Please design the panel that closes the front of a small survey drone's body. Measure from the centre of its outer face.

The body is 34 mm high. Two corner blocks leave an opening 139.4 mm wide and 3 mm deep, and each has two M2.5 threads behind it, at 65.5 mm to the side and 8 mm above and below centre. The lid above is held by two M3 screws that come in from the front, 34.5 mm to each side and 21.5 mm above centre. Your panel has to give them thread. The inside of the lid's wall lies 2.2 mm behind your outer face. The deck behind is notched from 28 to 58 mm on each side, to 13 mm behind your outer face.

It carries no flight load, but must keep out dust and rain, and every gram counts. We need 60 a year.

The panel has to close an opening, hold the lid and weigh little. Sixty a year don't pay for a mould, so it is laser-sintered in PA12.

The plate is 139 x 34 x 3 mm, which leaves 0.2 mm at each end. Hexagonal pockets on a 10 mm pitch go 1.5 mm deep into the outer face and take out about 4.5 g. They keep a closed floor of 1.5 mm, so water and dust stay outside. Ribs of 1.3 mm between them keep the plate stiff. Round each of the four 2.9 mm screw holes the honeycomb stops, so that the heads sit on solid material.

Two lugs rise behind the top edge for the lid. Their faces are 2.4 mm behind the outer face, 0.2 mm clear of the lid's wall. Each is 9 mm wide and 6 mm deep, with a 4 mm bore for a brass M3 insert, since the lid comes off for service. Their roots reach 5 mm down the back of the panel.

CAD program (CadQuery, mm):

```python
"""Front panel. The centre of its outer face is the origin; y is up, and z points out of the body."""

import math
import cadquery as cq

PLAY = 0.2  # round printed pieces
M25_HOLE = 2.9
M3_INSERT = 4
BODY_H = 34
PANEL_T, PANEL_RELIEF, PANEL_BORDER = 3, 1.5, 1.3
END_PANEL = 69.5
PANEL_SCREW_IN, PANEL_SCREW_Z = 4, 8
CELL_PITCH, CELL_RIB = 10, 1.3  # honeycomb
LID_WALL = 1.6
LID_INSET = 0.6
LID_SCREW_X, LID_SCREW_UP = 34.5, 4.5
LUG_W, LUG_D, LUG_ROOT = 9, 6, 5


def honeycomb(half):
    """The cells of a panel, cut off at its border and round its screws."""
    rise, count = CELL_PITCH * math.sqrt(3) / 2, int(half // CELL_PITCH) + 1
    border = (
        cq.Workplane("XY")
        .rect(2 * (half - PANEL_BORDER), BODY_H - 2 * PANEL_BORDER)
        .extrude(-PANEL_RELIEF)
    )
    screws = (
        cq.Workplane("XY")
        .rarray(2 * (half - PANEL_SCREW_IN), 2 * PANEL_SCREW_Z, 2, 2)
        .circle(3)
        .extrude(-PANEL_RELIEF)
    )
    # local x runs up the panel, so that the cells stand on a corner
    cells = (
        cq.Workplane(cq.Plane(origin=(0, 0, 0), xDir=(0, 1, 0), normal=(0, 0, 1)))
        .pushPoints([(row * rise, (k + (row + 1) % 2 / 2) * CELL_PITCH) for row in range(-2, 3) for k in range(-count - 1, count + 1)])
        .polygon(6, (CELL_PITCH - CELL_RIB) / math.cos(math.pi / 6))
        .extrude(-PANEL_RELIEF)
        .intersect(border)
        .cut(screws)
    )
    return cells.solids().filter(lambda cell: cell.Volume() > 5 * PANEL_RELIEF)


LUG_FACE = -(LID_INSET + LID_WALL + PLAY)  # behind the panel's outer face
half = END_PANEL

cells = honeycomb(half)
part = (
    cq.Workplane("XY")
    .rect(2 * half, BODY_H)
    .extrude(-PANEL_T)
    .cut(cells)
    .rarray(2 * (half - PANEL_SCREW_IN), 2 * PANEL_SCREW_Z, 2, 2)
    .hole(M25_HOLE)
)

# for the lid's screws
roots = (
    cq.Workplane("XY")
    .workplane(offset=-PANEL_RELIEF)
    .pushPoints([(x, BODY_H / 2 - LUG_ROOT / 2) for x in (-LID_SCREW_X, LID_SCREW_X)])
    .rect(LUG_W, LUG_ROOT)
    .extrude(LUG_FACE - LUG_D + PANEL_RELIEF)
)
lug_plane = cq.Workplane("XY", origin=(0, 0, LUG_FACE))
lug_screws = [(x, BODY_H / 2 + LID_SCREW_UP) for x in (-LID_SCREW_X, LID_SCREW_X)]
lugs = (
    lug_plane.pushPoints([(x, BODY_H / 2 + LID_SCREW_UP / 2) for x in (-LID_SCREW_X, LID_SCREW_X)])
    .rect(LUG_W, LID_SCREW_UP)
    .extrude(-LUG_D)
    .union(lug_plane.pushPoints(lug_screws).circle(LUG_W / 2).extrude(-LUG_D))
    .cut(lug_plane.pushPoints(lug_screws).circle(M3_INSERT / 2).extrude(-LUG_D))
)

result = part.union(roots).union(lugs)
```
